This leg joins the bottom tube of a track unit's frame to the hub's bearing housing above it. Take the hub's centre, in the track's middle plane, as datum.

At the foot, the leg meets a 50.8 mm round tube that climbs rearward at 35°. The axes cross 167 mm behind and 270 mm below the datum, in the middle plane. At the head, the housing has a socket for a 50.8 mm round end and a flat seat square to it. The seat's centre is 24 behind, 66 below and 72 outboard. The socket's axis stays 72 outboard and runs down and rearward at 38° from vertical.

Between them turns a sprocket of 208 mm radius, reaching 34 mm either side of the middle plane. The leg carries 3,200 N vertically, proof factor included. It works in water, mud and frost, and both neighbours are weldable steel. We build 3,000 a year.

The socket fixes the outside at 50.8 mm, so a bent tube in S355 is the plain answer, welded at both ends and powder coated. With a 3 mm wall its section modulus is 5,086 mm³. Foot and head are 160 mm apart in plan. Even if one end gave no side support, the stress would be 3,200 × 160 / 5,086 = 101 MPa against 355.

One bend is enough. The leg follows the socket's line until it is 182 mm from the hub's centre and then curves in to the foot, so that most of the turn lies past the sprocket's tips. It keeps 12 mm of air along the straight part and about 8 mm at the tips. The bend radius is 110 mm, a little over two diameters, so the tube bends without wrinkling.

The head is cut square for the seat. The foot is coped to the lower tube, with the cope's thin ears blunted so that they don't burn away in welding. An 8 mm hole just above the lowest point lets water out before it freezes.

CAD program (CadQuery, mm):

```python
"""Rear leg, built with its origin at the foot, where the two axes cross, and z up the lower tube.

The layout's points count x rearward and y inboard from the hub's centre, and z upward from 413 mm below it.
"""

from math import cos, radians, sin, sqrt, tan
import cadquery as cq

TUBE_D = 50.8
TUBE_WALL = 3
TUBE_Z = 87
LEG_BEND_R = 110
REAR_SLOPE = 35
REAR_RISE = 235
REAR_BEND_X = 88
LEG_Y = -72
COPE_EAR = 12
REAR_FOOT, REAR_KNEE, REAR_HEAD = 138, (116, 228), (24, 347.5)
DRAIN_D = 8
LEG_DRAIN = 15


def polar(r, angle):
    return cq.Vector(r * cos(radians(angle)), 0, r * sin(radians(angle)))


TUBE_R = TUBE_D / 2
REAR_BEND = cq.Vector(REAR_BEND_X, 0, TUBE_Z)
REAR_IDLER = REAR_BEND + polar(REAR_RISE, REAR_SLOPE)


def leg_layout(idler, at, uphill, knee, head):
    """A leg's plane (at its foot, z up the bottom tube) and its centre line."""
    along = polar(1, uphill)
    points = [
        idler - along * at,
        cq.Vector(knee[0], LEG_Y, knee[1]),
        cq.Vector(head[0], LEG_Y, head[1]),
    ]
    shin = points[1] - points[0]
    return cq.Plane(points[0], xDir=shin - along * along.dot(shin), normal=along), points


REAR_LEG = leg_layout(REAR_IDLER, REAR_FOOT, REAR_SLOPE, REAR_KNEE, REAR_HEAD)


def bent_tube(points, radius, wall):
    start, knee, end = points
    back, onward = (start - knee).normalized(), (end - knee).normalized()
    half = back.getAngle(onward) / 2
    bend_start = knee + back * (radius / tan(half))
    bend_mid = knee + (back + onward).normalized() * (radius / sin(half) - radius)
    bend_end = knee + onward * (radius / tan(half))
    path = cq.Wire.assembleEdges(
        [
            cq.Edge.makeLine(start, bend_start),
            cq.Edge.makeThreePointArc(bend_start, bend_mid, bend_end),
            cq.Edge.makeLine(bend_end, end),
        ]
    )
    return (
        cq.Workplane(cq.Plane(start, normal=knee - start))
        .circle(TUBE_R)
        .circle(TUBE_R - wall)
        .sweep(path)
    )


def leg_line(leg):
    """The centre line in the leg's own plane; it starts short of the foot, which blunts the cope's ears."""
    plane, points = leg
    _, knee, head = (plane.toLocalCoords(p) for p in points)
    return [knee.normalized() * COPE_EAR, knee, head]


def leg_drain(leg):
    """On the leg's skin, z outward, just above the lowest point of its cope."""
    plane, shin = leg[0], leg_line(leg)[0].normalized()
    side = (cq.Vector(0, 0, -1) + shin * shin.z).normalized()
    across = shin.cross(side)
    outs = [side * cos(radians(turn)) + across * sin(radians(turn)) for turn in range(-60, 61, 10)]
    cope = lambda out: out * TUBE_R + shin * (TUBE_R * (sqrt(1 - out.y**2) - out.x) / shin.x)
    out = min(outs, key=lambda out: plane.toWorldCoords(cope(out)).z)
    return cq.Plane(cope(out) + shin * LEG_DRAIN, normal=out)


leg = REAR_LEG
wall = TUBE_WALL

cope_tool = cq.Workplane("XY").circle(TUBE_R).extrude(2 * TUBE_D, both=True)
drain_tool = cq.Workplane(leg_drain(leg)).circle(DRAIN_D / 2).extrude(-8)

result = bent_tube(leg_line(leg), LEG_BEND_R, wall).cut(cope_tool).cut(drain_tool)
```
